In a bench machine that transfers wafers, a lift runs on an upright 25 mm shaft with a 12 mm guide rod beside it. This part ties both upper ends to the rear of the bulkhead.
- Origin: shaft axis, 10 mm below the bulkhead plate's top edge. x runs along the bulkhead, y away from it.
- The bulkhead's rear face is at y −24, the rod's axis at x 70, y 0.
- A jammed lift tilts the shaft with 40 N m over 550 mm of length. A side push puts up to 53 N on the rod's end.
- An adjustable M6 stop at x 21, y 0 takes 103 N upward.
- Cable ties mount at the rear at x −62, −34 and 40, and on top at (−20, 13) and (52, 12).
- Room: x ±143, y up to 25, z −11 to 10.
- Clean air, 18 to 26 °C; 60 a year.

The shaft and rod must stand in one line parallel to the bulkhead, because an offset of the rod would turn the lift. I therefore put both bores in one block and cut them in one set-up. At 60 a year that means milling, from 6061-T6, which is then anodised.

The tilting load is small: 40 N m / 0.55 m = 73 N at the shaft's end. The stop asks more of the fixing. Its 103 N acts 24 mm off the bulkhead, so 2.5 N m tries to peel the block away. Over half of its 15 mm height that is 330 N, shared by four M4 screws. They sit 34 and 90 mm either side of the shaft, which puts the rod between two of them.

The 15 mm height also gives the stop screw a long thread, and leaves 3.5 mm over the lift at its highest. The block is 44 mm deep, which leaves 7.5 mm of metal behind the shaft and 5 mm to the room's rear limit. The cable ties get M4 threads.

CAD program (build123d, mm):

```python
"""Shaft head."""

from build123d import *

UP, DOWN, FRONT, REAR, LEFT, RIGHT = (0, 0, 1), (0, 0, -1), (0, -1, 0), (0, 1, 0), (-1, 0, 0), (1, 0, 0)
BELOW = (Align.CENTER, Align.CENTER, Align.MAX)
PITCH = {2: 0.4, 3: 0.5, 4: 0.7, 5: 0.8, 6: 1, 8: 1.25}
LEAD_IN = 0.5
WALL = 8
SHAFT_D = 25
SHAFT_Y = 32
ROD_D = 12
ROD_X = 70
SHAFT_HEAD, SHAFT_HEAD_Z, SHAFT_HEAD_SCREW_X = (200, 44, 15), 570, (-90, -34, 34, 90)
SHAFT_TOP = SHAFT_HEAD_Z + SHAFT_HEAD[2] / 2
HIGH_STOP = (21, SHAFT_Y)
PILLAR_L = 45
SHAFT_HEAD_BACK = WALL + SHAFT_HEAD[1]
HEAD_SADDLES = {**{name: ((x, SHAFT_HEAD_BACK, SHAFT_HEAD_Z), REAR, way) for name, x, way in (("tubes head", -62, UP), ("head left", -34, DOWN), ("head right", 40, DOWN))},
                "head top": ((52, 44, SHAFT_TOP), UP, LEFT)}
HEAD_PILLARS = {"tubes across": ((-20, 45, SHAFT_TOP + PILLAR_L), UP, RIGHT)}


def on(way, points):
    """Places on a face that looks along way."""
    return [Plane(origin=point, z_dir=way).location for point in points]


def span(u0, u1, v0, v1, radius=0, mode=Mode.ADD):
    """A rectangle between its edges, in the open sketch."""
    with Locations(((u0 + u1) / 2, (v0 + v1) / 2)):
        if radius:
            RectangleRounded(abs(u1 - u0), abs(v1 - v0), radius, mode=mode)
        else:
            Rectangle(abs(u1 - u0), abs(v1 - v0), mode=mode)


def bored(places, d, depth):
    with Locations(*places):
        Cylinder(d / 2, depth, align=BELOW, mode=Mode.SUBTRACT)


def tapped(places, m, depth):
    """A blind thread, drilled two pitches deeper."""
    bored(places, m, depth)
    bored(places, m - PITCH[m], depth + 2 * PITCH[m])


def seat(places, d, depth):
    """A reamed or bored hole with a lead-in."""
    bored(places, d, depth)
    with Locations(*places):
        Cone(d / 2, d / 2 + LEAD_IN, LEAD_IN, align=BELOW, mode=Mode.SUBTRACT)


def aimed(origin, z_way, x_way):
    return Plane(origin=origin, x_dir=x_way, z_dir=z_way).location


def stacked(mounts, height=0):
    """Places that far over the faces of mounts, each given as a point, the way its face looks and the way it points."""
    return [aimed(*mount) * Pos(Z=height) for mount in mounts]


wide, deep, high = SHAFT_HEAD
with BuildPart() as head:
    with BuildSketch() as outline:
        span(-wide / 2, wide / 2, WALL - SHAFT_Y, WALL + deep - SHAFT_Y)
        chamfer(outline.vertices().group_by(Axis.Y)[-1], 20)
    extrude(amount=high / 2, both=True)
    for x, d in ((0, SHAFT_D), (ROD_X, ROD_D)):
        seat(on(DOWN, [(x, 0, -high / 2)]), d, high)
    bored(on(UP, [(HIGH_STOP[0], 0, high / 2)]), 6, high)
    tapped([Pos(0, -SHAFT_Y, -SHAFT_HEAD_Z) * place for place in stacked(HEAD_SADDLES.values()) + stacked(HEAD_PILLARS.values(), -PILLAR_L)], 4, 8)
    tapped(on(FRONT, [(x, WALL - SHAFT_Y) for x in SHAFT_HEAD_SCREW_X]), 4, 10)

result = head.part
```
